The wrist of a welding robot bends ±130° in a fork 78 mm wide whose root lies 108 mm behind the bending axis. Its body joins two drives at right angles and encloses the greased mitre gears between them. From the crossing of the axes, the bending reducer's output disc, Ø44, seats 28 mm to the left, with five M4 on Ø20 and two 4 mm dowels on Ø32. That reducer's fixed case, Ø58, stands 2 mm out of the left cheek, to 37 mm from the crossing. A trunnion with a Ø28 spigot comes in from the right and seats at 36 mm, with four M3 on Ø36. Forward, the flange reducer's Ø72 flange seats at 62 mm, with six M3 on Ø63, and its Ø50 tail reaches back to 38 mm. At the zero of bending, a 4 mm pin through the fork's right cheek enters the body 38 mm above the axis; at the flange's zero, a 4 mm blade enters the left rim of the seat at 62 mm. Peak torque is 53 Nm in bending and 23 Nm at the flange. Make 400 a year; no pressing force may pass through a reducer's bearing.

Three bores meet in a small closed room, which suits a cored casting. A356 in sand keeps weight down at the end of the arm. The barrel is 72 wide and Ø92, so it clears the fork by 3 mm a side, and the bending reducer's case on the left by 1 mm.

A 7 mm wall separates the reducer's disc from the gear room. Its five M4 screws are driven from the right through the Ø28 bore, before the trunnion goes in; on a Ø20 circle their heads just fit. The dowels are pressed 5 mm into this wall on the bench and slide into the reducer later. If they carried the whole 53 Nm alone, each would take 53 / 0.032 = 1.7 kN, or 83 MPa on the aluminium.

An 8 mm hole reamed with the left seat centres the trunnion's bore, which is cut from the other side. The nose is Ø74, just over the reducer's flange, with 10.5 mm of metal for the M3 threads. A plugged M8 port below lets grease in.

CAD program (CadQuery, mm):

```python
"""Wrist body. The origin is the crossing of the axes, x to the right, y forward, z up. J5 is the bending axis, J6 the flange's."""

import math
import cadquery as cq

STOCK = 2.5  # machining stock on castings
LEAD_IN = 0.5
PITCH = {3: 0.5}
TAP_DRILL = {3: 2.5}
CLEAR = {4: 4.5}
RUN_OUT = 3  # pitches of tap drill under a blind thread
PIN, PIN_LENGTH = 4, 10  # the dowels in the J5 seat
GAUGE, GAUGE_DEPTH = 4, 5  # at an axis's zero, a blade or a pin of this size enters both of its links
SMALL_PORT = 8


def polar(r, degrees):
    return r * math.cos(math.radians(degrees)), r * math.sin(math.radians(degrees))


def ring(d, count, first=0):
    return [polar(d / 2, first + k * 360 / count) for k in range(count)]


def drill(plane, at, d, depth):
    """Round cutters that go down from a plane."""
    return cq.Workplane(plane).pushPoints(at).circle(d / 2).extrude(-depth)


def tap(body, plane, at, d, depth):
    """Cuts blind tapped holes, with the thread's size and depth."""
    body = body.cut(drill(plane, at, d, depth))
    return body.cut(drill(plane, at, TAP_DRILL[d], depth + RUN_OUT * PITCH[d]))


# strain wave reducer size 17, in J5
WAVE_17_DISC, WAVE_17_FLANGE_FROM = 44, 25
WAVE_17_OUT_BOLTS = ring(20, 5, 90)
# strain wave reducer size 14, in J6
WAVE_14_FLANGE_TO, WAVE_14_TAIL, WAVE_14_LENGTH = 24, 50, 48
WAVE_14_CASE_BOLTS = ring(63, 6, 30)
WAVE_PINS = ring(32, 2)  # two dowels clock each output and carry its peak torque; they are pressed into the piece that it drives, so that no press bears on its bearing
CHEEK_OUT = 53
J5_OUTPUT = WAVE_17_FLANGE_FROM - CHEEK_OUT
J5_ZERO_AT = [(0, 38)]  # a pin through the fork's right cheek
WRIST_HALF, WRIST_RADIUS, NOSE_RADIUS = 36, 46, 37
J6_OUTPUT = 86
NOSE_END = J6_OUTPUT - WAVE_14_FLANGE_TO
TRUNNION_PILOT, J5_WALL = 28, 7
TRUNNION_BOLTS = ring(36, 4, 45)

LEFT_END = cq.Plane((-WRIST_HALF, 0, 0), (0, -1, 0), (-1, 0, 0))
RIGHT_END = cq.Plane((WRIST_HALF, 0, 0), (0, 1, 0), (1, 0, 0))
J5_FACE = cq.Plane((J5_OUTPUT, 0, 0), (0, -1, 0), (-1, 0, 0))
NOSE_FACE = cq.Plane((0, NOSE_END, 0), (-1, 0, 0), (0, 1, 0))
CENTRE = [(0, 0)]

# the outside: a barrel about J5 and a nose about J6
end = WRIST_HALF + STOCK
barrel = (
    cq.Workplane(cq.Plane((-end, 0, 0), (0, -1, 0), (1, 0, 0)))
    .circle(WRIST_RADIUS)
    .extrude(2 * end)
    .edges("%CIRCLE")
    .fillet(4)
    .intersect(cq.Workplane("XY").box(2 * WRIST_HALF, 100, 100))
)
nose = (
    cq.Workplane("XY")
    .polyline([(0, 0), (30, 0), (30, 50), (NOSE_RADIUS, 51.5), (NOSE_RADIUS, NOSE_END), (0, NOSE_END)])
    .close()
    .revolve(360, (0, 0, 0), (0, 1, 0))
    .edges(cq.selectors.BoxSelector((-1, 49, -1), (1, 52, 1)))
    .fillet(2)
)
wrist = (
    barrel.union(nose)
    .edges(cq.selectors.BoxSelector((-20, 30, -20), (20, 46.5, 20)))
    .fillet(2)
)

# for the mitre gears and the J6 reducer
left = J5_OUTPUT + J5_WALL + STOCK
gear_room = (
    cq.Workplane("YZ", origin=(left, 0, 0))
    .circle(36)
    .extrude(23 - left)
    .edges("%CIRCLE")
    .fillet(6)
)
passage = (
    cq.Workplane("XY")
    .polyline([(0, 15), (17, 15), (17, 36), (WAVE_14_TAIL / 2 - STOCK, 41), (0, 41)])
    .close()
    .revolve(360, (0, 0, 0), (0, 1, 0))
    .edges(cq.selectors.BoxSelector((-1, 35, -1), (1, 37, 1)))
    .fillet(3)
)
wrist = wrist.cut(gear_room.union(passage))

# seats of the J5 reducer, the trunnion and the J6 reducer
wrist = (
    wrist.cut(drill(LEFT_END, CENTRE, WAVE_17_DISC, J5_OUTPUT + WRIST_HALF))
    .cut(drill(RIGHT_END, CENTRE, TRUNNION_PILOT, WRIST_HALF - J5_OUTPUT - J5_WALL))
    .cut(drill(NOSE_FACE, CENTRE, WAVE_14_TAIL, WAVE_14_LENGTH - WAVE_14_FLANGE_TO + 1))
)
for side in ("<X", ">X", ">Y"):
    wrist = (
        wrist.faces(side)
        .edges("%CIRCLE")
        .edges(cq.selectors.RadiusNthSelector(0))
        .chamfer(LEAD_IN)
    )

# grease port to the mitre gears, with its spot face
wrist = wrist.cut(
    cq.Workplane("XY", origin=(0, 0, 1 - WRIST_RADIUS)).circle(7).extrude(-2)
).cut(
    cq.Workplane("XY", origin=(0, 0, 1 - WRIST_RADIUS)).circle(SMALL_PORT / 2).extrude(10)
)

wrist = (
    wrist.cut(drill(J5_FACE, WAVE_17_OUT_BOLTS, CLEAR[4], J5_WALL + STOCK))
    .cut(drill(J5_FACE, WAVE_PINS, PIN, PIN_LENGTH / 2))  # dowels are pressed in to half their length
    .cut(drill(J5_FACE, CENTRE, 8, J5_WALL + STOCK))  # reamed with the J5 seat, it centres the trunnion's seat
    .cut(drill(RIGHT_END, J5_ZERO_AT, GAUGE, GAUGE_DEPTH))
)

# a radial slot for the zero gauge in the rim of the nose
inner, outer = NOSE_RADIUS - 2, NOSE_RADIUS + 4
wrist = wrist.cut(
    cq.Workplane(NOSE_FACE)
    .pushPoints([((inner + outer) / 2, 0)])
    .slot2D(outer - inner + GAUGE, GAUGE)
    .extrude(-GAUGE_DEPTH)
)

wrist = tap(wrist, RIGHT_END, TRUNNION_BOLTS, 3, 7)
wrist = tap(wrist, NOSE_FACE, WAVE_14_CASE_BOLTS, 3, 7)

result = wrist
```
